The load platform of a small indoor robot, which users fit out with their own sensors and brackets. The datum is the middle of its four supports, X forward, Y left, in mm.
1. Supports: M3 standoffs at (±79, ±33.5).
2. Controller spacers, M3: one on the support at (-79, -33.5), the others at (-51.1, -33.5), (-35.8, 17.3), (-84.1, 18.6). The controller lies on them, 10 above the deck, over x = -86.6 to -33.3 and y = -36 to 32.5; a shield above it reaches back to x = -88.6.
3. Servo: body 40 x 20, centred at (44.7, 0), long side along X, lug holes on 48.5 x 10. It hangs 27 to 28 below its lugs, which rest on the deck; the top of a drive motor lies under it, 29.3 below the deck's underside.
4. Motor and battery leads, with a small plug, pass near (-55, ±20).
5. Provision for a 6 mm switch and an 8 mm charging socket at the rear edge.
6. Loads: 100 N down in the middle, 30 N along X at the front edge, 0.5 kg carried.
7. At most 230 x 150.
8. 5,000 a year, at low cost.

A flat plate full of holes is what a circuit-board shop makes every day, so the deck is a bare FR4 board, 212 x 126 x 2.4 mm, drilled and routed. It needs no tool, and its hole pattern can change between batches.

With 100 N in the middle of the 158 mm span, the moment is 3,950 N mm. Two 10.4 mm holes leave 99 mm of width there, so the stress is 42 MPa, well within FR4. A 1.6 mm board would bend about 10 mm, which is too much with a servo in place: the servo would sink about 6 mm, but have only 3 to 4 mm of air above a drive motor, and strike it. So the board is 2.4 mm thick, which cuts the bend to about 3 mm, and to 2 mm at the servo. The servo's lugs also rest 0.8 mm higher, which gives it 3.7 to 4.7 mm of air, so at least 1.7 mm is left under the load.

The servo opening is 41.5 x 22.4 mm, with four 4.3 mm holes for its lugs. Two 15.4 mm holes pass the leads and their plug. The switch gets 6.4 mm and the charging socket 8.4. Another 42 holes of 3.4 mm take M3 screws for the users' own parts. The corners are cut back by 10 mm, and the sides have a shallow waist.

The holes for the switch and the charging socket set the deck's length. At the rear edge of a 200 mm deck their centres would be at x = -88.8, only 2.2 mm behind the controller's edge, so the board would block a charging plug from above and crowd the switch's lever. So the rear edge and both holes lie 12 mm further back. The holes stand at x = -100.8, 12.2 mm behind the shield and still at the rear edge, and the deck is 212 mm long, within the 230.

The part in CadQuery (millimetres):

```python
"""Deck. X and Y are measured from a point that lies DECK_X ahead of the middle of the four supports; Z runs up from the deck's underside."""

import cadquery as cq

POST_X, POST_Y = 79, 33.5
M3_HOLE = 3.2
DECK_BACK, DECK_FRONT, DECK_W, DECK_X, DECK_CORNER = -112, 100, 126, 4.5, 10
DECK_T = 2.4  # keeps a servo off the drive motor below it when the deck bends
WAIST_FROM, WAIST_TO, WAIST_DEPTH = -42.5, 34.5, 3
SERVO_X, SERVO_L, SERVO_W, SERVO_R = 40.2, 41.5, 22.4, 0.5  # takes a standard 40 x 20 servo
DECK_PAIRS = {  # diameter: holes that stand on both sides
    3.4: [(95.6, 8.3), (95.6, 18.5), (91.8, 26), (91.8, 44), (87.4, 46), (87.4, 60), (76.7, 60), (37.5, 30), (37.5, 44), (4.6, 30), (4.6, 44),
          (7.8, 16.5), (7.8, 53.5), (-16.7, 16.5), (-16.7, 53.5), (-84.4, 43.5), (-91.2, 39.5), (-96, 32.5), (-96, 47)],
    4.3: [(64.5, 5), (16, 5)],
    10: [(-59, 54), (-82, 54)],
    10.4: [(60.4, 30), (27.7, 30), (-5, 30)],
}
DECK_SINGLES = {3.4: [(-37, -36.5), (-27, -39.5), (-37, 39), (-28.5, 30.5)], 15.4: [(82.7, 0)]}
LEAD_HOLE_X, LEAD_HOLE_Y, LEAD_HOLE_D = -59.3, 20.6, 15.4
SWITCH_HOLE, CHARGE_HOLE = (-105.3, 11, 6.4), (-105.3, -12, 8.4)  # behind the controller and its shield
BOARD_HOLES = [(66.04, 7.62), (66.04, 35.56), (15.24, 50.8), (13.97, 2.54)]


def on_boards(x, y):
    """A point of the controller's board, measured from the middle of the four supports; its first hole lies over the right rear standoff."""
    return -POST_X + y - BOARD_HOLES[0][1], -POST_Y - x + BOARD_HOLES[0][0]


def deck_outline():
    back, front, y, c, w = DECK_BACK, DECK_FRONT, DECK_W / 2, DECK_CORNER, WAIST_DEPTH
    side = [(front, y - c), (front - c, y), (WAIST_TO + w, y), (WAIST_TO, y - w), (WAIST_FROM, y - w), (WAIST_FROM - w, y), (back + c, y), (back, y - c)]
    return side + [(u, -v) for u, v in reversed(side)]


def deck_holes():
    holes = [(x, side * y, d) for d, places in DECK_PAIRS.items() for x, y in places for side in (-1, 1)]
    holes += [(x, y, d) for d, places in DECK_SINGLES.items() for x, y in places]
    holes += [(LEAD_HOLE_X, side * LEAD_HOLE_Y, LEAD_HOLE_D) for side in (-1, 1)] + [SWITCH_HOLE, CHARGE_HOLE]
    screws = [(end * POST_X, side * POST_Y) for end in (-1, 1) for side in (-1, 1)] + [on_boards(*hole) for hole in BOARD_HOLES[1:]]
    return holes + [(x - DECK_X, y, M3_HOLE) for x, y in screws]


deck = cq.Workplane("XY").polyline(deck_outline()).close()
for x, y, d in deck_holes():
    deck = deck.moveTo(x, y).circle(d / 2)
deck = deck.extrude(DECK_T)

servo = (
    cq.Workplane("XY")
    .box(SERVO_L, SERVO_W, DECK_T, centered=(True, True, False))
    .edges("|Z")
    .fillet(SERVO_R)
    .translate((SERVO_X, 0, 0))
)

result = deck.cut(servo)
```
